In a robot's shoulder, a servo motor drives a strain-wave reducer through a cast wall. Design the piece that joins the three.

Datum: the drive's axis and the wall's face, positive toward the reducer; mm.

- Wall: bore 88, eight M5 threads on a 101 circle, a 5 mm dowel hole on the same circle, midway between two threads.
- Motor: flange 60 square, 82.4 over its rounded corners, face at +7; pilot 50 × 3; four M5 screws on a 70 circle, from behind; shaft 14.
- Reducer: 112 across, seated at +19; centring recess 86 × 2.2; eight M5 clearance holes on the 101 circle, for long screws into the wall; a radial slot for a 5 mm dowel, in line with the wall's dowel hole.
- The reducer's grease mustn't reach the motor.
- Reaction torque 430 N m at peak; motor torque 5.7 N m.
- One per robot, 800 a year.

Everything but the screw and dowel holes is round and shares one axis, so the plate is turned on both sides, from 6061-T6.

The motor's face lies 7 mm beyond the wall's face, so the plate needs a well. At 83.5 mm it just takes the flange's corners. Round it, a spigot of 87.85 mm places the whole drive in the wall. Between motor and reducer 12 mm of metal remain.

On the reducer's side a pilot of 85.97 mm fits the 86 mm recess closely, because this fit centres the gear. A lip seal in a 24 mm bore runs on the shaft, and an O-ring lies in a groove 1.2 mm deep outside the pilot. Together they keep the grease in.

The eight long M5 screws, of class 12.9, clamp reducer and plate to the wall. At 10 kN each they grip with 0.15 × 8 × 10,000 × 0.0505 = 606 N m, against 430. One dowel hole runs right through for a long pin.

The model, in FreeCAD:

```python
"""Large motor plate. Between motor and reducer at J2, the shoulder joint; J1 is the waist, J3 the elbow.

Z = 0 is the end of the spigot, 3 mm behind the wall's face; Z points toward the reducer.
"""

import math
import FreeCAD as App
import Part
from FreeCAD import Vector

LEAD = 0.5  # lead-in chamfer
PLAY = 0.03  # off the diameter of a spigot in an H7 bore
SLIP = 0.15  # off the diameter of a spigot that only places a whole drive
GRIP = 0.02  # a dowel is pressed into a hole that is reamed so much under size
PITCH = {5: 0.8}
CLEAR = {5: 5.5}
REDUCER_D, REDUCER_PILOT = 112, 86
REDUCER_PCD, REDUCER_SCREWS, REDUCER_SCREW, REDUCER_PIN = 101, 8, 5, 5
PLATE_PIN = (-REDUCER_PCD / 2, 0)
MOTOR_PILOT, MOTOR_PILOT_H, MOTOR_PCD, MOTOR_SCREW = 50, 3, 70, 5
PLATE_T, PLATE_SPIGOT_D, PLATE_SPIGOT_H = 12, 88, 3  # motor plates of J1 to J3
MOTOR_WELL_D, MOTOR_WELL = 83.5, 10  # the motor sits so deep in its plate
PILOT_H = 2  # spigots that centre a reducer, at its input and its output
SEAL_D, SEAL_W = 24, 5
GROOVE_W = 2
GROOVE_H = 1.2
Z = Vector(0, 0, 1)


def ring(pcd, count):
    """A bolt circle whose holes straddle the x axis."""
    angles = [math.radians((k + 0.5) * 360 / count) for k in range(count)]
    return [(pcd / 2 * math.cos(angle), pcd / 2 * math.sin(angle)) for angle in angles]


def turned(profile):
    """A profile of (radius, height) revolved about the z axis."""
    points = [Vector(r, 0, z) for r, z in profile]
    face = Part.Face(Part.makePolygon(points + points[:1]))
    return face.revolve(Vector(0, 0, 0), Z, 360)


def stepped(outside, inside, edge=LEAD):
    """The profile of a turned piece from its steps (diameter, from, to), each outer corner chamfered."""
    corners = [(d / 2, z) for d, *ends in outside for z in ends] + [(d / 2, z) for d, *ends in inside[::-1] for z in ends[::-1]]
    profile = []
    for before, corner, after in zip(corners[-1:] + corners, corners, corners[1:] + corners):
        point = Vector(corner[0], corner[1], 0)
        come = point - Vector(before[0], before[1], 0)
        go = Vector(after[0], after[1], 0) - point
        size = min(edge, 0.4 * come.Length, 0.4 * go.Length)
        if come.cross(go).z > 0:
            start = point - come * (size / come.Length)
            end = point + go * (size / go.Length)
            profile += [(start.x, start.y), (end.x, end.y)]
        else:
            profile.append(corner)
    return profile


pilot, face = MOTOR_WELL + MOTOR_PILOT_H + 0.5, MOTOR_WELL + PLATE_T
top = face + PILOT_H
profile = stepped(
    [(PLATE_SPIGOT_D - SLIP, 0, PLATE_SPIGOT_H), (REDUCER_D, PLATE_SPIGOT_H, face), (REDUCER_PILOT - PLAY, face, top)],
    [(MOTOR_WELL_D, 0, MOTOR_WELL), (MOTOR_PILOT, MOTOR_WELL, pilot), (SEAL_D - 4, pilot, top - SEAL_W), (SEAL_D, top - SEAL_W, top)],
)
piece = turned(profile)

# threads for the motor
r, depth = MOTOR_SCREW / 2, 7.3
core, floor = r - PITCH[MOTOR_SCREW] / 2, depth + 2 * PITCH[MOTOR_SCREW]
tap = turned([(0, 0), (r, 0), (r, depth), (core, depth), (core, floor), (0, floor + core * math.tan(math.radians(20)))])
cuts = [tap.translated(Vector(x, y, MOTOR_WELL)) for x, y in ring(MOTOR_PCD, 4)]

# bolt holes
bottom = PLATE_SPIGOT_H - 0.5
through = face - bottom + 0.5
for x, y in ring(REDUCER_PCD, REDUCER_SCREWS):
    cuts.append(Part.makeCylinder(CLEAR[REDUCER_SCREW] / 2, through, Vector(x, y, bottom)))

# dowel hole
cuts.append(Part.makeCylinder((REDUCER_PIN - GRIP) / 2, through, Vector(PLATE_PIN[0], PLATE_PIN[1], bottom)))

# O-ring groove
groove = REDUCER_PILOT + 0.8
base = Vector(0, 0, face - GROOVE_H)
outer = Part.makeCylinder(groove / 2 + GROOVE_W, GROOVE_H, base)
cuts.append(outer.cut(Part.makeCylinder(groove / 2, GROOVE_H, base)))

for cut in cuts:
    piece = piece.cut(cut)

result = piece
Part.show(result)
```
